We need the top cover of a steering servo. It closes the gear room, holds the upper shaft ends and mounts the servo. 20,000 a year; dust and splashes.

From the body's centre, z from its base:
- Case rim: z = 23.8, 41.8 × 20.6 mm; M2 threads at (±18.25, ±8.1).
- Deck rim inside: oval R9.15 about x = −10.75 and 10.4, top at 25.1, with notches at x = 0.8, 3.5 mm wide at z = 21.8 and opening upward by 0.5 degrees a side, so 3.535 mm at z = 23.8.
- Mounting face: z = 26.7; holes 48 × 10 apart, 4.4 mm, open endwards by 3 mm.
- At x = −10.75: output wheel, 17.1 mm across, top at 30.5; bearing 6 × 10 × 3 from 33.4, 160 N; O-ring 6 × 0.8 above it; horn from 40.
- Output lug: radius 5.2 to 7.3, z = 30.5 to 32.9, 20 degrees wide, towards −x at mid travel. Stop it at ±95 degrees against 1.1 N m.
- Pin bushes at x = 0 and 9: shank 3.2 × 1.4, flange seated at 33.4; gears at x = 0 up to 14.8 across, top at 33; at x = 9 up to 15.1 across as far as z = 26.6, 9.6 as far as 30.6 and 5.2 as far as 33.
- Label, about 8 × 16, at the +x end.

Seats, stops and ears all come out of one mould in PA6-GF30, whose glass keeps the ears and bearing seat stiff.

- The gear room is R8.85 and clears the output wheel by 0.25.
- The bearing seat is 9.96 mm and the bush seats 3.16, so each part presses in by 0.04. These seats set the gear centres, so their core pins are corrected after the first shots.
- Two blocks beside the bearing meet the lug flat. Its force is 1.1 N m / 6.25 mm = 176 N, on about 3.8 mm²: 46 MPa.
- The lower step fits the long sides of the deck's rim, and two ribs drop into its notches to fix the cover lengthwise.
- The ears are 2.5 thick and 19 wide, each with a rib and a 0.6 root blend.
- The raised table and the sloping label pad are cored from below, which avoids thick lumps that would sink.

The model, in build123d:

```python
"""Gear cover."""

import functools
import math
from collections import namedtuple
from build123d import *

UP = (Align.CENTER, Align.CENTER, Align.MIN)
LENGTH, WIDTH, CORNER_R = 41.8, 20.6, 2.2
SCREW_X, SCREW_Y = 18.25, WIDTH / 2 - CORNER_R  # the case screws stand at the centres of the corners
CORNERS = [(sx * SCREW_X, sy * SCREW_Y) for sx in (-1, 1) for sy in (-1, 1)]
SEAM = 23.8
SCREW_HOLE_D = 2.3
RECESS_R = 2.5
WALL, DRAFT, CORE_DRAFT, LEAD_IN, BLEND = 1.2, 1.0, 0.5, 0.3, 0.4
Gear = namedtuple("Gear", "module teeth shift width backlash")
BACKLASH = 0.02
SLOW_PINION_BACKLASH = 0.01
WHEEL_1 = Gear(0.3, 48, -0.45, 1.2, BACKLASH)
PINION_1, WHEEL_2 = Gear(0.3, 11, 0.45, 2.2, BACKLASH), Gear(0.3, 49, -0.45, 1.5, BACKLASH)
WHEEL_3 = Gear(0.4, 35, -0.4, 2.0, BACKLASH)
PINION_3, OUTPUT_WHEEL = Gear(0.5, 10, 0.4, 4.0, SLOW_PINION_BACKLASH), Gear(0.5, 33, -0.4, 3.6, BACKLASH)
AXIS_B = 0.0  # gears 1 and 3
AXIS_A = AXIS_B - PINION_3.module * (PINION_3.teeth + OUTPUT_WHEEL.teeth) / 2  # the output
AXIS_C = AXIS_B + PINION_1.module * (PINION_1.teeth + WHEEL_2.teeth) / 2  # the motor and gear 2
SLIP, PRESS, PLASTIC_PRESS = 0.01, 0.02, 0.04  # on the diameter
END_PLAY = 0.1
EDGE = 0.15  # chamfer where a wall is too thin for the full lead-in
BUSH_D = 3.2
BUSH_LENGTH = 1.4
BUSH_FLANGE = 0.3
DECK_TOP = 23.1
RIM_TOP = 25.1
REBATE_R, REBATE_END, RIM_INNER_R, SPIGOT_PLAY = 9.25, 10.4, 8.2, 0.1  # the oval in which deck, board and covers register
DECK_SCREW_X = 0.8
DECK_SCREW_SEAT = 21.8
DECK_NOTCH = 3.5
Bearing = namedtuple("Bearing", "bore outside width ring")
UPPER = Bearing(6.0, 10.0, 3.0, 0.45)
UPPER_Z = 33.4
LUG_ANGLE = 20
TRAVEL = 95
SEAL_ROOM_R = 3.65
SEAL_ROOM = 1.1
GEAR_1_Z = DECK_TOP + BUSH_FLANGE + END_PLAY
GEAR_3_Z = GEAR_1_Z + WHEEL_1.width + PINION_1.width + END_PLAY
GEAR_3_TOP = GEAR_3_Z + PINION_3.width + WHEEL_3.width
CEILING = GEAR_3_TOP + END_PLAY + BUSH_FLANGE
ROOF, ROOF_LEVEL_TO, ROOF_R, ROOF_EDGE_R = 34.6, -8.0, 215.0, 0.5
SEAT_OUTPUT_END, SEAT_MOTOR_END = 33.4, 32.0
EAR_BOTTOM, EAR_THICK, EAR_WIDTH, EAR_TIP, EAR_BOW, EAR_CORNER_R = 26.7, 2.5, 19.0, 27.2, 0.7, 1.0
MOUNT_X, MOUNT_Y, MOUNT_D, MOUNT_SLOT = 48.0, 10.0, 4.4, 3.0  # the standard servo's mounting pattern
RIB_WIDTH, RIB_HEIGHT, EAR_ROOT_R = 1.8, 2.1, 0.6
PLATEAU_R, PLATEAU_TOP, PLATEAU_END, PLATEAU_END_WIDTH, RAMP_X, RAMP_SLOPE = 9.2, 35.6, 3.2, 14.0, 1.3, 0.7
BOSS_R, BOSS_TOP, NECK_R, NECK_TOP, BOSS_EDGE_R, BOSS_ROOT_R = 6.5, 37.6, 5.4, 39.0, 0.5, 0.8
PAD_X, PAD_TOP, PAD_SLOPE, PAD_HEIGHT, PAD_FLANK = 4.0, 36.3, 7.0, 2.3, 30.0
PAD_LENGTH, PAD_BACK, PAD_FRONT, PAD_BOW, PAD_CORNER_R = 11.2, 17.2, 12.6, 0.4, 1.0
LABEL_FRONT_R = 3.0
GEAR_ROOM_R, CEILING_LEVEL_TO, CEILING_SLOPE, CORNER_POST_R, STOP_BOTTOM = 8.85, 7.5, 0.135, 3.6, 30.8
STOP_BLOCK, BUSH_BOSS_R, COVER_STEP = 5.0, 3.0, RIM_TOP + 0.2


def level(z):
    return Plane.XY.offset(z)


def plan(inset=0.0):
    """The body's outline: straight sides, bowed ends and round corners about the case screws."""
    bow = LENGTH / 2 - CORNER_R - SCREW_X
    with BuildSketch(mode=Mode.PRIVATE) as outline:
        with BuildLine():
            Line((-SCREW_X, -SCREW_Y), (SCREW_X, -SCREW_Y))
            ThreePointArc((SCREW_X, -SCREW_Y), (SCREW_X + bow, 0), (SCREW_X, SCREW_Y))
            Line((SCREW_X, SCREW_Y), (-SCREW_X, SCREW_Y))
            ThreePointArc((-SCREW_X, SCREW_Y), (-SCREW_X - bow, 0), (-SCREW_X, -SCREW_Y))
        make_face()
        offset(amount=CORNER_R - inset)
    return outline.sketch


def oval(radius, longer=0.0):
    """An oval from the output axis to the motor end, longer by so much at each end."""
    with BuildSketch(mode=Mode.PRIVATE) as outline:
        with Locations(((AXIS_A + REBATE_END) / 2, 0)):
            SlotCenterToCenter(REBATE_END - AXIS_A + 2 * longer, 2 * radius)
    return outline.sketch


def polar(radius, angle, x=0.0):
    return x + radius * math.cos(angle), radius * math.sin(angle)


def turned(points, x=0.0):
    """The solid that a half section of (radius, z) points sweeps about an upright axis at x."""
    with BuildPart(mode=Mode.PRIVATE) as solid:
        with BuildSketch(Plane.XZ):
            Polygon(*[(x + r, z) for r, z in points], align=None)
        revolve(axis=Axis((x, 0, 0), (0, 0, 1)))
    return solid.part


def lean(height, degrees=CORE_DRAFT):
    return height * math.tan(math.radians(degrees))


def roof_z(x):
    return ROOF - ROOF_R + math.sqrt(ROOF_R**2 - (x - ROOF_LEVEL_TO) ** 2)


def seat_z(x):
    return SEAT_OUTPUT_END if x < 0 else SEAT_MOTOR_END


PAD_PLANE = Plane(Pos(PAD_X, 0, PAD_TOP) * Rot(0, PAD_SLOPE, 0))


def pad_outline(inset=0.0, length=None):
    """The top of the label pad, which narrows toward the motor end."""
    with BuildSketch(mode=Mode.PRIVATE) as outline:
        with BuildLine():
            Line((0, PAD_BACK / 2), (0, -PAD_BACK / 2))
            SagittaArc((0, -PAD_BACK / 2), (PAD_LENGTH, -PAD_FRONT / 2), -PAD_BOW)
            SagittaArc((PAD_LENGTH, -PAD_FRONT / 2), (PAD_LENGTH, PAD_FRONT / 2), -PAD_BOW)
            SagittaArc((PAD_LENGTH, PAD_FRONT / 2), (0, PAD_BACK / 2), -PAD_BOW)
        make_face()
        if inset:
            offset(amount=-inset, kind=Kind.INTERSECTION)
        if length:
            Rectangle(2 * length, WIDTH, mode=Mode.INTERSECT)
        fillet(outline.vertices().group_by(Axis.X)[-1], LABEL_FRONT_R if length else PAD_CORNER_R)
        fillet(outline.vertices().group_by(Axis.X)[0], PAD_CORNER_R)
    return outline.sketch


def ear_outline():
    """Both ears, with their slotted holes."""
    corner = EAR_TIP - EAR_BOW
    with BuildSketch(mode=Mode.PRIVATE) as outline:
        with BuildLine():
            Line((-corner, -EAR_WIDTH / 2), (corner, -EAR_WIDTH / 2))
            ThreePointArc((corner, -EAR_WIDTH / 2), (EAR_TIP, 0), (corner, EAR_WIDTH / 2))
            Line((corner, EAR_WIDTH / 2), (-corner, EAR_WIDTH / 2))
            ThreePointArc((-corner, EAR_WIDTH / 2), (-EAR_TIP, 0), (-corner, -EAR_WIDTH / 2))
        make_face()
        fillet(outline.vertices(), EAR_CORNER_R)
        with GridLocations(MOUNT_X, MOUNT_Y, 2, 2):
            Circle(MOUNT_D / 2, mode=Mode.SUBTRACT)
        with GridLocations(MOUNT_X + MOUNT_D, MOUNT_Y, 2, 2):
            Rectangle(MOUNT_D, MOUNT_SLOT, mode=Mode.SUBTRACT)
        fillet([v for v in outline.vertices() if abs(v.X) > corner and abs(v.Y) < MOUNT_Y / 2 + MOUNT_SLOT], 0.3)
    return outline.sketch


def plateau():
    """The low table round the output, with its ramp down to the label pad."""
    run, half = PLATEAU_END - AXIS_A, PLATEAU_END_WIDTH / 2
    x, y = polar(PLATEAU_R, math.atan2(half, run) + math.acos(PLATEAU_R / math.hypot(run, half)), AXIS_A)
    with BuildPart(mode=Mode.PRIVATE) as table:
        with BuildSketch(level(ROOF - 0.6)):
            with BuildLine():
                Polyline((x, -y), (PLATEAU_END, -half), (PLATEAU_END, half), (x, y))
                ThreePointArc((x, y), (AXIS_A - PLATEAU_R, 0), (x, -y))
            make_face()
        extrude(amount=PLATEAU_TOP - ROOF + 0.6, taper=3 * DRAFT)
        with BuildSketch(Plane.XZ):
            Polygon((RAMP_X - 1, PLATEAU_TOP + RAMP_SLOPE), (RAMP_X + 3, PLATEAU_TOP - 3 * RAMP_SLOPE), (RAMP_X + 3, PLATEAU_TOP + RAMP_SLOPE), align=None)
        extrude(amount=WIDTH, both=True, mode=Mode.SUBTRACT)
        fillet(table.edges().group_by(Axis.Z)[-1], BLEND)
    return table.part


def label_pad():
    """The sloping pad, with bevelled flanks and a rounded edge."""
    with BuildPart(mode=Mode.PRIVATE) as pad:
        with BuildSketch(PAD_PLANE):
            add(pad_outline())
        extrude(amount=-PAD_HEIGHT, taper=-PAD_FLANK)
        fillet(pad.faces().filter_by(PAD_PLANE).sort_by(Axis.Z)[-1].edges(), BLEND)
    return pad.part


@functools.cache
def cover_skin():
    """The gear cover's outside."""
    ear_top = EAR_BOTTOM + EAR_THICK
    with BuildPart(mode=Mode.PRIVATE) as skin:
        with BuildSketch(level(EAR_BOTTOM)):
            add(plan())
        extrude(amount=ROOF - EAR_BOTTOM, taper=DRAFT)
        # the roof is level over the output and falls in an arc toward the motor end
        with BuildSketch(Plane.XZ):
            with BuildLine():
                RadiusArc((ROOF_LEVEL_TO, ROOF), (EAR_TIP, roof_z(EAR_TIP)), ROOF_R)
                Polyline((EAR_TIP, roof_z(EAR_TIP)), (EAR_TIP, NECK_TOP), (ROOF_LEVEL_TO, NECK_TOP), (ROOF_LEVEL_TO, ROOF))
            make_face()
        extrude(amount=WIDTH, both=True, mode=Mode.SUBTRACT)
        fillet([e for e in skin.edges() if e.bounding_box().min.Z > ear_top and e.bounding_box().size.Y < WIDTH - 1], ROOF_EDGE_R)
        with BuildSketch(level(SEAM)):
            add(plan())
        extrude(amount=EAR_BOTTOM - SEAM)
        # ears and their ribs
        with BuildSketch(level(EAR_BOTTOM)):
            add(ear_outline())
        extrude(amount=EAR_THICK)
        roots = skin.edges().filter_by_position(Axis.Z, ear_top - 0.01, ear_top + 0.01).filter_by_position(Axis.X, -LENGTH / 2, LENGTH / 2)
        fillet([e for e in roots if e.length > MOUNT_Y], EAR_ROOT_R)
        with BuildSketch(Plane.XZ):
            toe, heel = EAR_TIP - 0.5, LENGTH / 2 - 0.3
            Polygon((-toe, ear_top), (toe, ear_top), (heel, ear_top + RIB_HEIGHT), (-heel, ear_top + RIB_HEIGHT), align=None)
        extrude(amount=RIB_WIDTH / 2, both=True)
        add(plateau())
        add(label_pad())
        # two rings round the output shaft
        for radius, bottom, top in ((BOSS_R, PLATEAU_TOP, BOSS_TOP), (NECK_R, BOSS_TOP, NECK_TOP)):
            with Locations((AXIS_A, 0, bottom)):
                Cone(radius, radius - lean(top - bottom, 5), top - bottom, align=UP)
            fillet(skin.edges().group_by(Axis.Z)[-1], BOSS_EDGE_R)
        fillet([e for e in skin.edges().filter_by(GeomType.CIRCLE) if math.isclose(e.radius, BOSS_R)], BOSS_ROOT_R)
        for x, y in CORNERS:
            with Locations((x, y, seat_z(x))):
                Cone(RECESS_R, RECESS_R + lean(3, 3), 3, align=UP, mode=Mode.SUBTRACT)
    return skin.part


def cover_keys():
    """Two ribs that drop into the notches of the deck's rim and place the cover lengthwise."""
    with BuildPart(mode=Mode.PRIVATE) as keys:
        with BuildSketch(level(SEAM)):
            with Locations(*[(DECK_SCREW_X, side * WIDTH / 2) for side in (-1, 1)]):
                Rectangle(DECK_NOTCH + 2 * lean(SEAM - DECK_SCREW_SEAT) - SLIP, WIDTH - 2 * RIM_INNER_R)
        extrude(amount=CEILING - SEAM, taper=-CORE_DRAFT)
        chamfer(keys.edges().group_by(Axis.Z)[0], LEAD_IN)
    return keys.part


@functools.cache
def cover_room():
    """The gear room and its seats, as the mould's core forms them."""
    rim_r, seat_r, bearing_top = REBATE_R - SPIGOT_PLAY, (UPPER.outside - PLASTIC_PRESS) / 2, UPPER_Z + UPPER.width
    with BuildPart(mode=Mode.PRIVATE) as room:
        with BuildSketch(level(COVER_STEP)):
            add(oval(GEAR_ROOM_R))
        extrude(amount=CEILING - COVER_STEP, taper=CORE_DRAFT)
        fillet(room.edges().group_by(Axis.Z)[-1], BLEND)
        with BuildSketch(Plane.XZ):
            Polygon((CEILING_LEVEL_TO, CEILING), (EAR_TIP, CEILING - CEILING_SLOPE * (EAR_TIP - CEILING_LEVEL_TO)), (EAR_TIP, CEILING), align=None)
        extrude(amount=WIDTH, both=True, mode=Mode.SUBTRACT)
        # the step fits the long sides of the deck's rim, and clears its ends and its top
        with BuildSketch(level(SEAM)):
            add(oval(rim_r, SPIGOT_PLAY))
        extrude(amount=COVER_STEP - SEAM)
        with BuildSketch(level(SEAM)):
            add(oval(rim_r + LEAD_IN, SPIGOT_PLAY))
        extrude(amount=LEAD_IN, taper=45)
        add(cover_keys(), mode=Mode.SUBTRACT)
        # plateau and pad are cored out to an even wall
        add(turned([(seat_r + WALL, CEILING), (PLATEAU_R - 1.4, CEILING), (PLATEAU_R - 1.5, PLATEAU_TOP - WALL), (seat_r + WALL + 0.1, PLATEAU_TOP - WALL)], AXIS_A))
        with BuildSketch(PAD_PLANE.offset(-WALL)):
            add(pad_outline(inset=0.8))
        extrude(amount=-PAD_HEIGHT - 0.3, taper=-PAD_SLOPE - 3)
        with Locations((AXIS_C, 0, CEILING)):
            Cone(BUSH_BOSS_R, BUSH_BOSS_R + lean(3, 2), 3, align=UP, mode=Mode.SUBTRACT)
        # posts under the screw seats, and the two blocks that the output's lug meets flat
        with Locations(*[(x, y, STOP_BOTTOM) for x, y in CORNERS]):
            Cone(CORNER_POST_R, CORNER_POST_R + lean(4, DRAFT), 4, align=UP, mode=Mode.SUBTRACT)
        with BuildSketch(level(STOP_BOTTOM)):
            slant, inner, outer = math.tan(math.radians(TRAVEL + LUG_ANGLE / 2 - 90)), UPPER.outside / 2 + LEAD_IN, WIDTH / 2
            Polygon((AXIS_A + inner * slant, inner), (AXIS_A + STOP_BLOCK, inner), (AXIS_A + STOP_BLOCK, outer), (AXIS_A + outer * slant, outer), align=None)
            mirror(about=Plane.XZ)
        extrude(amount=PLATEAU_TOP - STOP_BOTTOM, mode=Mode.SUBTRACT)
        # seats of the bearing, the O-ring and the two bushes
        add(turned([(0, CEILING), (seat_r + EDGE, CEILING), (seat_r, CEILING + LEAD_IN), (seat_r, bearing_top), (SEAL_ROOM_R, bearing_top),
                    (SEAL_ROOM_R, bearing_top + SEAL_ROOM), (UPPER.bore / 2 + EDGE, bearing_top + SEAL_ROOM), (UPPER.bore / 2 + EDGE, NECK_TOP), (0, NECK_TOP)], AXIS_A))
        r, depth = (BUSH_D - PLASTIC_PRESS) / 2, CEILING + BUSH_LENGTH + PRESS
        for x in (AXIS_B, AXIS_C):
            add(turned([(0, CEILING), (r + EDGE, CEILING), (r, CEILING + LEAD_IN), (r, depth), (0, depth)], x))
    return room.part


def screw_hole(x, y, bottom, top):
    """A cored hole for a case screw, widest at the bottom."""
    return Pos(x, y, bottom) * Solid.make_cone(SCREW_HOLE_D / 2 + lean(top - bottom), SCREW_HOLE_D / 2, top - bottom)


with BuildPart() as cover:
    add(cover_skin())
    add(cover_room(), mode=Mode.SUBTRACT)
    add([screw_hole(x, y, SEAM, seat_z(x)) for x, y in CORNERS], mode=Mode.SUBTRACT)

result = cover.part
```
